A burnt-out filament is changed by pulling its two holders off an ion source by hand. Each holder is a sleeve that pushes onto the part described here, which carries the current and keeps the holder in place.

Heights are from the top of a fixed nut.

- A 10-32 stud stands 7 mm above the nut; the part screws onto it and locks against the nut.
- The sleeve has a 4.8 mm bore, 27 mm deep, and is 6.4 mm outside. Its lowest 20 mm are slit into four steel fingers.
- The sleeve's lower end must stop at 17.8 mm.
- Pull-off force: 3 to 15 N a sleeve, with the grip at the fingers' free ends.
- 25 A, under 4 A/mm².
- High vacuum, several hundred degrees, no grease, no trapped air, nonmagnetic.

We need 300 a year.

The sleeve's fingers are the springs, so the pin can be solid and stiff. I turn it from 7.94 mm hexagon bar in 304, which is nonmagnetic.

The hexagon is 17.8 mm long, and its end is the sleeve's stop. It is tapped 9.5 mm deep for the 7 mm stud. The drilled hole goes on to 12 mm, and a 1.2 mm cross hole there lets the air out.

Above the stop the pin is 26 mm long, 1 mm less than the bore's depth, so the sleeve lands on its end face. Most of it is 4.7 mm across and slides freely.

Only a band at the foot grips: 5.0 mm across and 4 mm long. It spreads each finger by 0.1 mm, which gives about 3.4 N a finger and, at a friction of 0.35, about 5 N to pull off. A short cone leads the fingers onto it.

The current passes to the fingers at the band, which carries 25 A / 19.6 mm² = 1.3 A/mm².

The part in CadQuery (millimetres):

```python
"""Cathode pin. A slim pin, and at its foot a band that spreads the sleeve's fingers."""

from math import cos, radians, tan
import cadquery as cq

NO10_D, NO10_DRILL = 4.83, 4.05
LEAD_IN = 0.6  # chamfer that starts a thread or a pin
POINT = 118  # drill point
NUT_H = 3.2
HEIGHT = 164
TALL = 5
ANODE_SUNK = 22
ANODE_H = 21
ANODE_FOOT_H = 5
BACK_T = 9
POST_AF = 7.94
POST_HOLE = 12
POST_THREAD = 9.5
VENT_D = 1.2
PIN_PLAY = 0.1
SPREAD = 0.2
BAND_L = 4
CATHODE_PIN_L, CATHODE_PIN_SUNK = 26, 26
SUPPORT_D = 12.3
FINGER_BORE = 4.8
ANODE_Z = HEIGHT - ANODE_SUNK - ANODE_H
BACK_TOP = ANODE_Z + ANODE_FOOT_H
PLATE_TOP = BACK_TOP - BACK_T - TALL
PIN_Z = HEIGHT - CATHODE_PIN_SUNK
CATHODE_POST_L = PIN_Z - PLATE_TOP - TALL - NUT_H
POST_VENT_Z = POST_HOLE - VENT_D


def turned(*points):
    """A solid of revolution about the Z axis, from (radius, height) points."""
    return cq.Workplane("XZ").polyline(points).close().revolve(360, (0, 0), (0, 1))


def post(length, af=POST_AF):
    """A hexagon post that screws onto a stud like a nut; its blind hole is vented."""
    bore = turned(
        (0, 0),
        (NO10_D / 2, 0),
        (NO10_D / 2, POST_THREAD),
        (NO10_DRILL / 2, POST_THREAD),
        (NO10_DRILL / 2, POST_HOLE),
        (0, POST_HOLE + NO10_DRILL / 2 / tan(radians(POINT / 2))),
    )
    vent = cq.Workplane("XZ", origin=(0, 0, POST_VENT_Z)).circle(VENT_D / 2).extrude(SUPPORT_D)
    return cq.Workplane("XY").polygon(6, af / cos(radians(30))).extrude(length).cut(bore).cut(vent)


slim, band, tip = FINGER_BORE - PIN_PLAY, CATHODE_POST_L + BAND_L, CATHODE_POST_L + CATHODE_PIN_L
pin = turned(
    (0, CATHODE_POST_L),
    ((FINGER_BORE + SPREAD) / 2, CATHODE_POST_L),
    ((FINGER_BORE + SPREAD) / 2, band),
    (slim / 2, band + LEAD_IN),
    (slim / 2, tip - LEAD_IN),
    (slim / 2 - LEAD_IN, tip),
    (0, tip),
)

result = post(CATHODE_POST_L).union(pin)
```
